Radio noise leaks through the gap between a metal plug and the cage it slides into. This part closes the gap on all four sides and grounds the plug. Datum, mm: x from the cage's mouth inwards, y from the centre.

It sits on the plug in a recess 13.35 wide and 8.35 high with 0.4 corner radii, from x 0 to 7.8. The plug's body beyond is 13.55 by 8.55. The cage's opening is 14.0 by 8.95, and each wall should feel 4 to 9 N.

Underneath, a moving latch needs a gap 5.1 wide as far as x 5.35. Two slots through the recess's 0.7 floor, x 6.0 to 7.6 and y 1.68 to 2.48 each side, are there to hold the part. It goes on over the plug's nose and must survive repeated plugging. Yearly need: 200,000.

Spring fingers follow the cage's tolerance and still press on it, so the part is one 0.07 strip of 301 spring steel, stamped and wrapped round the plug.

A band from x 5.8 to 7.4 carries seven fingers on top, four on each side and two on each side of the latch. The fingers point towards the cage's mouth, so the plug enters band first and nothing catches. Each is a shallow arch whose free tip slides on the recess as it flattens. The crests stand 14.57 by 9.5 overall, so a nominal cage presses them about 0.28 a side.

The slots between fingers are 0.25, over three thicknesses, which the punch needs. Underneath, the two groups of fingers stand 5.35 apart to clear the latch. The band's two ends turn up as claws that snap into the floor slots.

I estimate 5 to 6 N a wall in a nominal cage, but nearly the whole 4 to 9 N band across cage tolerances. Force and set must be measured.

CAD program (FreeCAD, mm):

```python
"""EMI collar."""

import math

import FreeCAD as App
import Part
from FreeCAD import Vector

WIDTH = 13.55
HEIGHT = 8.55
EDGE_R = 0.4
PLAY = 0.1
COLLAR_T, SEAT_DEPTH = 0.07, 0.1
COLLAR_END = 7.4
BAND_X = 5.8
TONGUE_W = 2.2
TONGUE_END = 7.6
FINGER_SLOT, SLOT_END, CREST_X = 0.25, 4.0, 2.5
ARCH_R = 5.1  # a finger is a shallow arch, which springs back from being pressed flat
TOP_ROW, SIDE_ROW = (7, 1.75, 0.475, 14, 20), (4, 1.9, 0.51, 18, 25)
UNDER_ROW, UNDER_Y = (2, 1.9, 0.475, 14, 20), 4.45  # each side of the latch
CLAW_X = (6.2, COLLAR_END)
CLAW_H = 0.45
CLAW_R = 0.3
BOTH = (1, -1)
SEAT_W, SEAT_H = WIDTH - 2 * SEAT_DEPTH, HEIGHT - 2 * SEAT_DEPTH
FOOT_Y = UNDER_Y - (UNDER_ROW[0] * UNDER_ROW[1] - FINGER_SLOT) / 2
CLAW_Y = FOOT_Y - PLAY - CLAW_R


def bent_strip(normal, points, radius):
    """The closed outline of a strip COLLAR_T thick, whose middle follows the points with rounded corners."""
    ways = [(b - a).normalize() for a, b in zip(points, points[1:])]
    sides = [normal.cross(w) * (COLLAR_T / 2) for w in ways]
    middle = [(points[0], sides[0])]
    for i, corner in enumerate(points[1:-1]):
        half = ways[i].getAngle(ways[i + 1]) / 2
        setback = radius * math.tan(half)
        inward = (ways[i + 1] - ways[i]).normalize()
        across = (sides[i] + sides[i + 1]).normalize() * (COLLAR_T / 2)
        middle.append((corner - ways[i] * setback, sides[i]))
        middle.append((corner + inward * (radius / math.cos(half) - radius), across))
        middle.append((corner + ways[i + 1] * setback, sides[i + 1]))
    middle.append((points[-1], sides[-1]))

    left = [p + s for p, s in middle]
    right = [p - s for p, s in reversed(middle)]
    edges = []
    for run, other in ((left, right), (right, left)):
        for i in range(0, len(run) - 1, 3):  # straight runs and bends alternate
            edges.append(Part.makeLine(run[i], run[i + 1]))
            if i + 3 < len(run):
                edges.append(Part.Arc(run[i + 1], run[i + 2], run[i + 3]).toShape())
        edges.append(Part.makeLine(run[-1], other[0]))
    return Part.Wire(edges)


def finger_line(height, rise, fall):
    """The middle of a collar finger as (x, height over the seat), before its corners are rounded: band, root, apex, and the tip that slides on the seat."""
    mid, arch = COLLAR_T / 2, height + SEAT_DEPTH - COLLAR_T
    up, down = math.tan(math.radians(rise)), math.tan(math.radians(fall))
    root = CREST_X + arch / up + (ARCH_R + mid) * math.tan(math.radians(rise / 2))
    tip = CREST_X - arch / down - (ARCH_R + mid) * math.tan(math.radians(fall / 2))
    apex = (root * up + tip * down) / (up + down)
    return [(BAND_X, mid), (root, mid), (apex, mid + (root - apex) * up), (tip, mid)]


def finger_row(count, pitch, *arch):
    """A row of fingers on z = 0, centred on y = 0."""
    width = count * pitch - FINGER_SLOT
    points = [Vector(x, -width / 2, z) for x, z in finger_line(*arch)]
    outline = bent_strip(Vector(0, 1, 0), points, ARCH_R + COLLAR_T / 2)
    row = Part.Face(outline).extrude(Vector(0, width, 0))

    r = FINGER_SLOT / 2
    start, end = Vector(SLOT_END - r, -r, -1), Vector(SLOT_END - r, r, -1)
    slot_wire = Part.Wire([
        Part.makeLine(Vector(0, -r, -1), start),
        Part.Arc(start, Vector(SLOT_END, 0, -1), end).toShape(),
        Part.makeLine(end, Vector(0, r, -1)),
        Part.makeLine(Vector(0, r, -1), Vector(0, -r, -1)),
    ])
    slot = Part.Face(slot_wire).extrude(Vector(0, 0, 2))
    slots = [
        slot.translated(Vector(0, (i - (count - 2) / 2) * pitch, 0))
        for i in range(count - 1)
    ]
    return row.cut(slots)


def band_block(width, height, radius):
    """A block as long as the band, with its edges along x rounded."""
    block = Part.makeBox(
        COLLAR_END - BAND_X, width, height, Vector(BAND_X, -width / 2, (HEIGHT - height) / 2)
    )
    along_x = [e for e in block.Edges if abs(e.tangentAt(e.FirstParameter).x) > 0.99]
    return block.makeFillet(radius, along_x)


seat = band_block(SEAT_W, SEAT_H, EDGE_R)
collar = band_block(SEAT_W + 2 * COLLAR_T, SEAT_H + 2 * COLLAR_T, EDGE_R + COLLAR_T)
collar = collar.cut(seat).cut(
    Part.makeBox(COLLAR_END - BAND_X, 2 * FOOT_Y, 1, Vector(BAND_X, -FOOT_Y, -0.5))
)
tongue = Part.makeBox(
    TONGUE_END - COLLAR_END,
    TONGUE_W,
    COLLAR_T,
    Vector(COLLAR_END, -TONGUE_W / 2, HEIGHT - SEAT_DEPTH),
)
parts = [tongue, finger_row(*TOP_ROW).translated(Vector(0, 0, HEIGHT - SEAT_DEPTH))]
for side in BOTH:
    parts.append(
        finger_row(*SIDE_ROW)
        .rotated(Vector(0, 0, 0), Vector(1, 0, 0), -side * 90)
        .translated(Vector(0, side * SEAT_W / 2, HEIGHT / 2))
    )
    parts.append(
        finger_row(*UNDER_ROW)
        .rotated(Vector(0, 0, 0), Vector(1, 0, 0), 180)
        .translated(Vector(0, side * UNDER_Y, SEAT_DEPTH))
    )
    y, z = side * (CLAW_Y - COLLAR_T / 2), SEAT_DEPTH - COLLAR_T / 2
    claw = bent_strip(
        Vector(1, 0, 0),
        [
            Vector(CLAW_X[0], side * FOOT_Y, z),
            Vector(CLAW_X[0], y, z),
            Vector(CLAW_X[0], y, SEAT_DEPTH + CLAW_H),
        ],
        CLAW_R + COLLAR_T / 2,
    )
    parts.append(Part.Face(claw).extrude(Vector(CLAW_X[1] - CLAW_X[0], 0, 0)))

result = collar.multiFuse(parts).removeSplitter()
Part.show(result)
```
